- Closes the palm of a small bench hand, and lets people watch the drive below.
- Datum: middle of the wrist edge, x across, y to the fingers, in mm.
- The palm's outline runs through (24, 0), (28, 14), (26, 57.5), (24.5, 64.4), (12, 67), (-2, 68), (-15, 68), (-27, 67.3), (-28.5, 63), (-29, 52), (-28, 14), (-24, 0).
- The lid lies in a rebate 1 mm deep, whose edge is 1.1 mm inside that outline. The seat is 0.6 mm wide at the sides and 0.9 mm at the fingers. Sharp corners have 1.6 mm radii.
- A post at (-8, 31.6), level with the seat, has an M1.6 thread.
- The thumb's root swings up through x below -18, y 35.5 to 45.
- Opened for service; light finger pressure only.
- 5 needed a year.

People have to see through it, and it must end flush in a 1 mm rebate. That points to 1 mm acrylic sheet, cut by laser in one pass. The curved outline costs nothing extra there, and five a year need no tool.

The outline follows the rebate with a gap of 0.2 mm all round, so the lid drops in without force. When centred, it rests on 0.4 mm of the side seats and 0.7 mm at the fingers.

On the thumb's side a rectangular window is cut from the edge to x = -17.3, between y = 35.3 and 47.7. It leaves the thumb's root free over its whole swing.

A single 1.8 mm hole over the post takes an M1.6 screw. The rebate already places the lid sideways, so one screw is enough to hold it down, and one screw is all that service has to undo.

CAD program (FreeCAD, mm):

```python
"""Lid."""

import math
import FreeCAD as App
import Part
from FreeCAD import Vector

CLEAR = 1.8
RIM = 1.1
CORNER_R = 2.5
REBATE_R = 1.6
BLEND_R = 20
RIGHT_SIDE = [(24, 0), (28, 14), (26, 57.5)]
LEFT_SIDE = [(-28.5, 63), (-29, 52), (-28, 14), (-24, 0)]
KNUCKLE_Y = 68  # under the middle finger
FACET_ENDS = (-27, -15, -2, 12, 24.5)  # each knuckle stands on a flat of its own
LID_T = 1
LID_GAP = 0.2
LID_POST = (-8, 31.6)
WINDOW_X = -17.3
THUMB_X = -22
BRACKET_Y = (33, 47.7)
BRACKET_GAP_Y = (35.5, 44.9)
BARREL_PLAY = 0.2
FINGERS = {"index": (-21.8, 3.5), "middle": (-8.4, 0), "ring": (5.2, -4), "little": (18.7, -12)}  # x, fan


def sin(degrees):
    return math.sin(math.radians(degrees))


def cos(degrees):
    return math.cos(math.radians(degrees))


def knuckle_line(x):
    """The y of the case's knuckle edge at x."""
    y, middle = KNUCKLE_Y, FINGERS["middle"][0]
    for (_, fan), x0, x1 in zip(FINGERS.values(), FACET_ENDS, FACET_ENDS[1:]):
        y += (min(max(x, x0), x1) - min(max(middle, x0), x1)) * sin(fan) / cos(fan)
    return y


OUTLINE = [*RIGHT_SIDE, *[(x, knuckle_line(x)) for x in reversed(FACET_ENDS)], *LEFT_SIDE]


def palm_outline(inset=0, knuckle_inset=0, radius=CORNER_R):
    """The palm's outline, drawn in by inset, and by knuckle_inset along the knuckles."""
    edges, arcs = [], []
    for k, (a, b) in enumerate(zip(OUTLINE, OUTLINE[1:] + OUTLINE[:1])):
        way = (Vector(*b) - Vector(*a)).normalize()
        depth = knuckle_inset if len(RIGHT_SIDE) <= k < len(RIGHT_SIDE) + len(FINGERS) else inset
        edges.append((Vector(*a) + Vector(-way.y, way.x) * depth, way))
    for (p, u), (q, v) in zip(edges[-1:] + edges, edges):
        corner = p + u * ((q - p).cross(v).z / u.cross(v).z)
        turn = u.getAngle(v)
        r = radius if math.degrees(turn) > 13 else BLEND_R
        setback = r * math.tan(turn / 2)
        middle = corner + (v - u).normalize() * (r / math.cos(turn / 2) - r)
        arcs.append((corner - u * setback, middle, corner + v * setback))
    outline = []
    for arc, following in zip(arcs, arcs[1:] + arcs[:1]):
        outline.append(Part.Arc(*arc).toShape())
        outline.append(Part.LineSegment(arc[2], following[0]).toShape())
    return Part.Face(Part.Wire(outline))


def thumb_notch(x, y0, y1):
    return Part.makeBox(x - 2 * THUMB_X, y1 - y0, LID_T, Vector(2 * THUMB_X, y0, 0))


lid = palm_outline(RIM + LID_GAP, RIM + LID_GAP, REBATE_R).extrude(Vector(0, 0, LID_T))
lid = lid.cut(thumb_notch(WINDOW_X, BRACKET_GAP_Y[0] - BARREL_PLAY, BRACKET_Y[1]))
lid = lid.cut(Part.makeCylinder(CLEAR / 2, LID_T, Vector(*LID_POST)))

result = lid
Part.show(result)
```
